Please design the moving half of a 30 mm arcade button. Zero height is the panel's surface.

It slides in an ABS cup whose bore is 27.0 mm at the floor, at -14 mm, and 27.3 mm at the mouth, at +3 mm. Two opposite slots in the cup, 5.4 mm wide, end upward at -8.5 mm and should keep the plunger in. At right angles to them, the cup has two sprung tabs, 6 mm wide, between -1.4 and -13.5 mm, which bend inward by up to 0.8 mm.

On the axis is a switch stem, 4 mm across. Its free top is at -3.5 mm; it travels 4 mm and pushes back with 0.6 N. We want a 3 mm stroke that ends on the cup's floor, not in the switch, and no rattle at rest. Blows reach 40 N. Quantity is 400,000 a year.

Polycarbonate is tough enough for the blows and for hooks that must bend, and it differs from the ABS it rubs on. The piece is a moulded cap with a skirt about 1.15 mm thick and a 1.4 mm crown.

The skirt ends at -11 mm, so it lands on the floor after 3 mm. A central tube reaches -4 mm and holds the stem 0.5 mm in: that stops rattle and leaves 0.5 mm of stem travel at the bottom.

Two hooks catch the slots' ends by 0.5 mm. Slits beside them free tongues 13 mm long, so snapping in strains them only about 0.8%. Two windows, 8 mm wide, give the cup's tabs room to bend.

Only four ribs guide it. Their crests run parallel to the cup's drafted bore, with 0.13 mm of play a side at rest and 0.10 mm when pressed, so the cap doesn't tilt much under an off-centre finger.

The model, in CadQuery:

```python
"""Button plunger."""

from math import radians, tan
import cadquery as cq

FINE = 0.5
SHUT_OFF = 3
BUTTON_HOLE = 30
FLANGE_H, CAP_H, CROWN = 3, 5.6, 0.9
STROKE, CUP_FLOOR, CUP_WALL, HOOK_Z = 3, -14, 1.5, -8.5
TAB_W, HOOK_W, SLIT = 6, 4.8, 1.2
SKIRT_Z, WINDOW_R = 2, 2.5  # where the slits and windows in the plunger's skirt end
GUIDE_PLAY, GUIDES = 0.13, (50, 130, 230, 310)
STEM_TOP = -4


def lean(height, angle=FINE):
    return abs(height) * tan(radians(angle))


def cone(r0, z0, r1, z1):
    """A cone about z, from radius r0 at z0 up to radius r1 at z1."""
    return cq.Workplane(obj=cq.Solid.makeCone(r0, r1, z1 - z0, cq.Vector(0, 0, z0)))


def domed(r0, z0, r1, z1, crown):
    """A round cap from z0 to z1 with a crowned top."""
    radius = (r1**2 + crown**2) / (2 * crown)
    above = 2 * crown
    side = cone(r0, z0, r1 + (r1 - r0) * above / (z1 - z0), z1 + above)
    return side.intersect(cq.Workplane("XY", origin=(0, 0, z1 + crown - radius)).sphere(radius))


def plunger_outside(hole):
    r = hole / 2 - CUP_WALL - 0.2
    return (
        domed(r, CUP_FLOOR + STROKE, r - lean(CAP_H - CUP_FLOOR - STROKE), CAP_H, CROWN)
        .edges()
        .filter(lambda e: abs(e.Center().z - CAP_H) < 0.001)
        .fillet(0.7)
    )


def guide_wedges(hole):
    """The flanks of the plunger's four guide ribs, which end just inside the body's mouth."""
    wedge = (
        cq.Workplane("XY", origin=(hole / 2, 0, CUP_FLOOR))
        .rect(6, 3)
        .extrude(FLANGE_H - 0.3 - CUP_FLOOR, taper=SHUT_OFF)
    )
    return [wedge.rotate((0, 0, 0), (0, 0, 1), a) for a in GUIDES]


hole = BUTTON_HOLE

r, end = hole / 2 - CUP_WALL - 0.2, CUP_FLOOR + STROKE
hooks = (
    cone(r - 0.1, end, r + 0.75, HOOK_Z - 0.5)
    .union(cq.Workplane("XY", origin=(0, 0, HOOK_Z - 0.5)).circle(r + 0.75).extrude(0.5))
    .cut(cq.Workplane("XY", origin=(0, 0, end - 1)).circle(r - 0.6).extrude(HOOK_Z - end + 2))
    .intersect(cq.Workplane("XY", origin=(0, 0, end - 1)).rect(HOOK_W - 0.4, 2 * hole).extrude(1 - end))
)
crest = hole / 2 - CUP_WALL + lean(STROKE) - GUIDE_PLAY
guide = cone(crest, end, crest + lean(FLANGE_H - end), FLANGE_H)
window_top = TAB_W / 2 + 1
window_end = window_top + lean(SKIRT_Z - end)
window = (
    cq.Workplane("YZ", origin=(-hole, 0, 0))
    .polyline([(window_end, end), (window_top, SKIRT_Z), (-window_top, SKIRT_Z), (-window_end, end)])
    .close()
    .extrude(2 * hole)
    .edges("|X")
    .edges(">Z")
    .fillet(WINDOW_R)
)

cap = plunger_outside(hole)
for wedge in guide_wedges(hole):
    cap = cap.union(guide.intersect(wedge))  # their crests lie parallel to the body's bore
cap = cap.cut(domed(r - 1.15, end, r - 1.3, CAP_H - 1.4, CROWN))
cap = cap.union(hooks)
for side in (-1, 1):
    x = side * (HOOK_W + SLIT) / 2
    top, bottom = SLIT / 2, SLIT / 2 + lean(SKIRT_Z - end)
    slit = (
        cq.Workplane("XZ", origin=(0, hole, 0))
        .polyline([(x - bottom, end), (x + bottom, end), (x + top, SKIRT_Z), (x - top, SKIRT_Z)])
        .close()
        .extrude(2 * hole)
    )
    cap = cap.cut(slit)  # frees the hooks
cap = cap.cut(window)  # room for the body's tabs
stem = cone(2.4, STEM_TOP, 2.5, CAP_H).cut(cone(1.3, STEM_TOP, 1.2, CAP_H))
cap = cap.union(stem)  # presses the switch

result = cap
```
